Two suction heads hang from a common bar at the bottom of a lifting frame.

- The frame's plate lies on the bar and holds it with two M6 screws, 22 mm to each side of the lifting axis.
- The heads' usual places are 170 mm to one side of that axis and 100 mm to the other.
- Each head hangs from a saddle 40 mm long, which straddles a bar 30 mm wide and is locked from above by an M6 knob.
- An operator must be able to move each head at least 40 mm outward by hand and lock it anywhere.
- Each head may push up with 71 N when it meets a panel. The bar should bend less than 0.2 mm.
- The bar is lifted and carried all day, so keep it light.
- Production is 120 a year.

Stepless setting of the heads calls for a continuous slot, so the bar is 30 x 30 mm aluminium T-slot profile. Nuts in its top slot take both the frame's screws and the knobs, and the bar needs no drilling.

It is 440 mm long and sits 35 mm off the lifting axis, midway between the heads. That leaves 65 mm beyond each saddle at its usual place, more than the 40 mm asked for.

Slid right out, the farther head is 213 mm from the nearest frame screw. Its 71 N gives 15 N m there, about 6 MPa, and bends the bar 71 x 213³ / (3 x 70 000 x 38 000) = 0.09 mm. Strength is no issue; the saddle's width and the slot decide the size. The work on the bar is two saw cuts.

The model, in CadQuery:

```python
"""Crossbar, drawn upright: its length runs along Z, and the origin is its own middle, 35 mm off the lifting axis. The four slots are alike, so any of them can be the top one."""

import cadquery as cq

SLOT = [(4.1, 0), (4.1, 2.5), (8, 2.5), (8, 5.5), (4, 9.5)]  # half of a slot 8: across, depth
BAR_CORE = 6
BAR = 30
BAR_L = 440


def slotted(side):
    """The outline of a T-slot profile."""
    half = side / 2
    face = [(-half, 0)] + [(-u, d) for u, d in SLOT] + SLOT[::-1]
    points = []
    for nx, ny in ((1, 0), (0, 1), (-1, 0), (0, -1)):
        points += [(nx * (half - d) - ny * u, ny * (half - d) + nx * u) for u, d in face]
    return points


result = (
    cq.Workplane("XY")
    .polyline(slotted(BAR))
    .close()
    .rect(BAR_CORE, BAR_CORE)
    .extrude(BAR_L / 2, both=True)
)
```
